- Visible side wall of a car armrest's pad, seen and touched from all sides.
- Heights run from its seat on the pad's soft top part (330 × 162 mm, round edge); x runs forward from the rear screws.
- An inner moulding drops in from the open side. Its 2.5 mm face plate ends flush at 40 mm and needs support along the edges. Its ribs stand on a floor at 2 mm.
- Six 4.2 mm screws clamp all three: x = 0 and 110, ±40 mm; x = 199, ±14.5 mm.
- Two groups of beams pass through the floor at x = 22.5 and 87.5, each 19 mm wide and 122 mm long.
- A base 121 mm wide leaves through the rear, from 10 mm height up. Fingers enter at the nose: 72 mm wide, from 13.5 mm up. The inner moulding's floor under them is 2.5 mm thick, with its underside at 11 mm, and needs support too.
- Room: 400 × 180 mm.
- 500 N elbow load, up to 90 °C, 120,000 a year.

A visible part with this many openings, at 120,000 a year, is an injection moulding. PC-ABS keeps its shape at 90 °C, and the outside is grained.

All walls lean outward toward the open side, so the shell leaves a straight-pull mould and the core shuts off the rear opening, the finger opening and the beam slots. At the rim it is about 353 mm long and 157 mm wide.

The walls are 2.5 mm and the floor 2 mm. The floor is clamped between the neighbours, so it needs only 4.6 mm clearance holes and no bosses. Its outer edge is rounded to 2.5 mm and tucks under the soft pad, which hides the joint. The open rim has a 1.3 mm round. The finger and rear openings have a 1 mm round on their outer edges: left sharp, these would be 77° and 55° at the openings' floors, and could scratch a hand. The round is formed mostly by the core along the floors and mostly by the cavity up the sides, where the outward lean would trap the core. Both openings have 2 mm corners at their floors, so the round runs on from floor to sides.

Ribs 1.3 mm thick stand inside the side walls every 25 mm and end 2.5 mm below the rim. The inner moulding's face plate rests on them and comes flush. Two low ribs across the nose end at 11 mm and carry its floor under the fingers.

The part in CadQuery (millimetres):

```python
"""Pad shell, open side up; the seat is at z = 22, the rear screws are at x = -100, and +x is forward."""

from math import radians, tan
import cadquery as cq

WALL, RIB, DRAFT, RIB_DRAFT = 2.5, 1.3, 1, 0.6
FACE = 62  # the rim, flush with the inner moulding's face
UNDER = FACE - WALL
CLEAR_D = 4.6
SEAM = 22
DISH_Z = 11
SHELL_ROWS = [(SEAM, -151.5, (-137, 76.5), 73.5, (133, 74), (162, 59), 168),
              (45, -167.5, (-156, 78), 78, (144.5, 77), (169.5, 62.5), 173.5),
              (FACE, -177.5, (-166.5, 78.5), 78.5, (152.5, 77.5), (173, 63.5), 176.5)]
SHELL_REAR_Y, SHELL_RADII, RIM_R = 67.5, (8, 22, 12, 6), 1.3
EDGE_R = 1  # on the outer edges of the finger and rear openings
DECK_T, DECK_R = 2, 2.5  # the deck's round edge tucks under the pad
DECK = SEAM + DECK_T
SHELL_RIBS_X, SHELL_RIB_Y, NOSE_RIBS_X = range(-125, 151, 25), 66, (125, 150)
WELL_Z = 31
CHANNEL_Y = (34, 36.5)
CHANNEL_Z = 35.5
BEAMS = (-8.5, -3, 3, 8.5)
BEAM_Y = 61
WELL_SCREWS = [(x, y) for x in (-100, 10) for y in (-40, 40)]
CHANNEL_SCREWS = [(99, y) for y in (-14.5, 14.5)]
PAD_SCREWS = WELL_SCREWS + CHANNEL_SCREWS
POSTS_X = (-77.5, -12.5)  # the middles of the two groups of beams


def prism(outline, z0, z1, taper=0):
    """An outline raised or sunk from z0 to z1; it narrows on the way by taper."""
    solid = outline.extrude(abs(z1 - z0), taper=taper)
    if z1 < z0:
        solid = solid.mirror("XY")
    return solid.translate((0, 0, z0))


def box(x0, x1, y0, y1, z0, z1, taper=0):
    outline = cq.Workplane("XY").center((x0 + x1) / 2, (y0 + y1) / 2).rect(abs(x1 - x0), abs(y1 - y0))
    return prism(outline, z0, z1, taper)


def rib(x, y0, y1, z0, z1):
    """A rib along y, from its root at z0 to its top at z1."""
    half = RIB / 2 + abs(z1 - z0) * tan(radians(RIB_DRAFT)) / 2
    return box(x - half, x + half, y0 - half, y1 + half, z0, z1, RIB_DRAFT)


def beam_room():
    """The way for the inner moulding's beams through the floor."""
    return [box(x + BEAMS[0] - 2, x + BEAMS[-1] + 2, -BEAM_Y - 1.5, BEAM_Y + 1.5, DECK + 1, DISH_Z, DRAFT) for x in POSTS_X]


def shell_outline(row, inset):
    z, rear, corner, waist, front, cheek, nose = row
    wire = (
        cq.Workplane("XY", origin=(0, 0, z))
        .moveTo(rear, -SHELL_REAR_Y)
        .lineTo(corner[0], -corner[1])
        .threePointArc((0, -waist), (front[0], -front[1]))
        .lineTo(cheek[0], -cheek[1])
        .threePointArc((nose, 0), cheek)
        .lineTo(*front)
        .threePointArc((0, waist), corner)
        .lineTo(rear, SHELL_REAR_Y)
        .close()
        .val()
    )
    face = cq.Face.makeFromWires(wire)
    for x, r in zip((rear, corner[0], front[0], cheek[0]), SHELL_RADII):
        face = face.fillet2D(r, [v for v in face.Vertices() if abs(v.X - x) < 0.01])
    wire = face.outerWire()
    return wire.offset2D(-inset)[0] if inset else wire


def shell_body(inset):
    return cq.Workplane(obj=cq.Solid.makeLoft([shell_outline(row, inset) for row in SHELL_ROWS], True))


def shell_room(inset, floor):
    room = shell_body(inset).intersect(box(-200, 200, -100, 100, floor, FACE + 1))
    return room.edges("<Z").fillet(1.2)


def channel():
    """The finger channel, which widens toward the front."""
    rear, front = CHANNEL_Y
    outline = cq.Workplane("XY").polyline([(80, -rear), (190, -front), (190, front), (80, rear)]).close()
    hollow = prism(outline, FACE, CHANNEL_Z, 3)
    return hollow.edges("<Z").edges("<Y or >Y").fillet(2)


def rear_opening():
    hollow = box(-260, -130, -65.5, 65.5, FACE, WELL_Z, 7)
    return hollow.edges("<Z").edges("<Y or >Y").fillet(2)


def end_section(rows, y, back):
    """One end of the body, cut at y; a smooth line takes the slight bend at the middle row."""
    points = []
    for low, high, count in (rows[0], rows[1], 5), (rows[1], rows[2], 7):
        for i in range(count):
            z, middle, side, half = [a + (b - a) * i / 5 for a, b in zip(low, high)]
            points.append((middle - (middle - side) * (y / half) ** 2, z))
    return (
        cq.Workplane("XZ", origin=(0, y, 0))
        .moveTo(*points[0])
        .spline(points[1:], parameters=[z for _, z in points], includeCurrent=True)
        .lineTo(back, points[-1][1])
        .lineTo(back, points[0][1])
        .close()
        .val()
    )


def mouth(opening, rows, x0, x1, y):
    """The cut for an opening through one end of the body, with its outer edges rounded; a row is z, middle x, side x, side y."""
    back = x0 - 15 if x0 > 0 else x1 + 15
    end = cq.Workplane(obj=cq.Solid.makeLoft([end_section(rows, at, back) for at in (-y - 5, 0, y + 5)], False))
    end = end.intersect(box(x0 - 10, x1 + 10, -y - 2, y + 2, SEAM + 1, FACE))
    low, high = (x0, -y, WELL_Z - 2), (x1, y, FACE + 1)
    lips = end.cut(opening).edges(cq.selectors.BoxSelector(low, high, boundingbox=True)).fillet(EDGE_R)
    # the lips stand a hair proud of the body, so that no faces coincide
    lips = lips.translate((0.05 if x0 > 0 else -0.05, 0, 0.02))
    return box(x0, x1, -y, y, WELL_Z - 2, FACE + 1).cut(lips)


# the side ribs carry the inner moulding's face plate, the two low ones across the nose its finger channel
ribs = cq.Workplane("XY")
for x in SHELL_RIBS_X:
    ribs = ribs.union(rib(x, SHELL_RIB_Y, 85, SEAM, UNDER))
    ribs = ribs.union(rib(x, -85, -SHELL_RIB_Y, SEAM, UNDER))
for x in NOSE_RIBS_X:
    ribs = ribs.union(rib(x, -85, 85, SEAM, CHANNEL_Z - WALL))
ribs = ribs.intersect(shell_room(WALL / 2, DECK - 1))

shell = shell_body(0).edges(">Z").fillet(RIM_R).edges("<Z").fillet(DECK_R)
# the rear opening's round is drawn on a straight end, clear of the body's round corners
rear_rows = [(row[0], row[1], row[1], SHELL_REAR_Y) for row in SHELL_ROWS]
nose_rows = [(row[0], row[6], *row[5]) for row in SHELL_ROWS]
mouths = [mouth(rear_opening(), rear_rows, -200, -150, 70), mouth(channel(), nose_rows, 160, 200, 45)]
for room in [shell_room(WALL, DECK), *mouths, *beam_room()]:
    shell = shell.cut(room)
shell = shell.union(ribs)
screw_holes = cq.Workplane("XY", origin=(0, 0, SEAM)).pushPoints(PAD_SCREWS).circle(CLEAR_D / 2).extrude(DECK_T)
shell = shell.cut(screw_holes)

result = shell
```
